Between the drive motor and the rear axle of a toy car, one double gear makes two reductions, 36:8 and 44:10. It turns on a fixed 2 mm steel pin in a room 6.35 mm long between two thrust faces. Both mates are nylon, of module 0.5 and 20 degrees. Measured from the outer thrust face, the 44-tooth axle gear has its teeth at 0.4 to 3.85 mm, 13.5 mm from the pin; beyond them its hub, 7 mm across, runs on to 6.45. The 8-tooth pinion lies at 3.0 to 7.0 mm, 11 mm from the pin. Profile shifts are -0.3 on the axle gear and +0.3 on the pinion. A reversal puts 0.25 N m on the axle. Greased and enclosed; 100,000 a year.

The axle's 0.25 N m becomes 0.25/0.011 = 23 N on the ten small teeth, but, losses included, only about 8 N on the large ones. The widths follow from that: 3.95 mm for the small gear and 2.1 mm for the wheel.

Acetal is moulded here because both mates are nylon, and unlike plastics run together with less wear. The small teeth have a +0.3 shift for stronger roots and the wheel has -0.3, which suits each mate at its standard distance. Between the small teeth's roots and the 2.15 mm bore 0.95 mm of wall remains.

The wheel is 18.7 mm across and passes the axle gear's hub by 0.65 mm. The whole gear is 6.05 mm long, which leaves 0.3 mm of end play. It is gated in a well 0.5 mm deep in the wheel's face, so that the gate's stub can't rub on the case. Both sets of teeth lie in the same half of the mould and stay concentric.

CAD program (CadQuery, mm):

```python
"""Rear lay gear."""

from math import acos, cos, pi, radians, sin, tan
import cadquery as cq

PIN_D = 2
GEAR_PLAY = 0.15
MODULE = 0.5
PRESSURE = 20
BACKLASH = 0.05
SHIFT = 0.3
REAR_BIG_T = 36
REAR_SMALL_T = 10
GATE_R, GATE_WELL_D, GATE_WELL_H = 6, 2.2, 0.5  # axle gear and rear lay gear are gated in a well of the web
REAR_LAY_STEPS = (3.95, 6.05)


def spur(count, shift, z0, z1, module=MODULE):
    """Involute teeth, the first one along x; a pinion's tips are shortened, to keep a land."""
    pitch, angle = module * count / 2, radians(PRESSURE)
    base, root = pitch * cos(angle), pitch - module * (1.25 - shift)
    tip = pitch + module * (shift + (0.9 if shift > 0 else 1))
    middle = (base + tip) / 2

    def flank(k, side, r):
        roll = acos(min(base / r, 1))
        half = (pi / 2 + 2 * shift * tan(angle)) / count - BACKLASH / (2 * pitch) + tan(angle) - angle - tan(roll) + roll
        return r * cos(2 * pi * k / count + side * half), r * sin(2 * pi * k / count + side * half)

    profile = cq.Workplane("XY", origin=(0, 0, z0)).moveTo(*flank(0, -1, root))
    for k in range(count):
        profile = (
            profile.lineTo(*flank(k, -1, base))
            .threePointArc(flank(k, -1, middle), flank(k, -1, tip))
            .lineTo(*flank(k, 1, tip))
            .threePointArc(flank(k, 1, middle), flank(k, 1, base))
            .lineTo(*flank(k, 1, root))
            .lineTo(*flank(k + 1, -1, root))
        )
    return profile.close().extrude(z1 - z0)


def gate_well(z):
    """The dimple in the face z of a web that lies below it."""
    r = GATE_WELL_D / 2
    return cq.Solid.makeCone(
        r, r - GATE_WELL_H * tan(radians(20)), GATE_WELL_H, cq.Vector(0, GATE_R, z), cq.Vector(0, 0, -1)
    )


step, face = REAR_LAY_STEPS
gear = (
    spur(REAR_SMALL_T, SHIFT, 0, step)
    .union(spur(REAR_BIG_T, -SHIFT, step, face))
    .cut(cq.Workplane("XY").circle((PIN_D + GEAR_PLAY) / 2).extrude(face))
    .cut(cq.Workplane(obj=gate_well(face)))
)

result = gear
```
